A folding wing that carries two people is a 120 mm square tube with 5 mm walls, and this part closes its hinged end. From the tube's centre, an M16 stop screw with a lock nut sits 30 mm down, and when the wing is level it is pushed into the part with 15 kN. A gas spring's 8 mm lug is welded to the same face, 102 mm behind the centre, along an edge that runs from 7 to 52 mm below it; it pushes outward with 1,940 N. Two 10 mm hinge lugs also run down that face, 18 to 28 mm either side of the centre. The joint is outdoors, and 24 are needed a year.

Two jobs meet at this end of the tube: backing the stop screw and holding the gas spring. One laser-cut plate of 12 mm S355 does both and saves a separate spring bracket.

The main part is 116 mm square, 2 mm inside the tube's outline except where the ear leaves it, and that gives an edge for the weld. The screw's hole is tapped through it. Its lock nut lies on the face the push comes from, so it bears on the plate and relieves the 12 mm of thread.

An ear reaches 116 mm behind the centre, 10 mm past the spring's lug. At the tube's face it is 92 mm high, and the spring bends it with 1,940 N × 42 mm = 81 N m, or 37 MPa. Its upper edge slopes down to the tip, where less depth is needed.

The part in OpenSCAD (millimetres):

```openscad
// Wing cap. Drawn from the side, about the middle of the beam; its ear reaches back to the gas spring.

$fn = 96;

BEAM = [120, 120, 5];
HEAVY = 12;
BEAM_Y = 2000;
STOP_DROP = 30;
SPRING_Y = BEAM_Y + BEAM[0] / 2 + 42;

half = BEAM[0] / 2 - 2;
ear = SPRING_Y - BEAM_Y + 14;
eps = 0.01;

// Rounds the outer corners of a profile by outer and its inner ones by inner.
module rounded(outer, inner) {
    offset(r = outer) offset(delta = -outer)
        offset(r = -inner) offset(delta = inner)
            children();
}

module cap() {
    difference() {
        linear_extrude(HEAVY)
            rounded(outer = 8, inner = 15)
                polygon([
                    [-half, -half],
                    [ear, -half],
                    [ear, 5],
                    [half, 35],
                    [half, half],
                    [-half, half]
                ]);
        translate([0, -STOP_DROP, -eps])
            cylinder(r = 8, h = HEAVY + 2 * eps);
    }
}

cap();
```
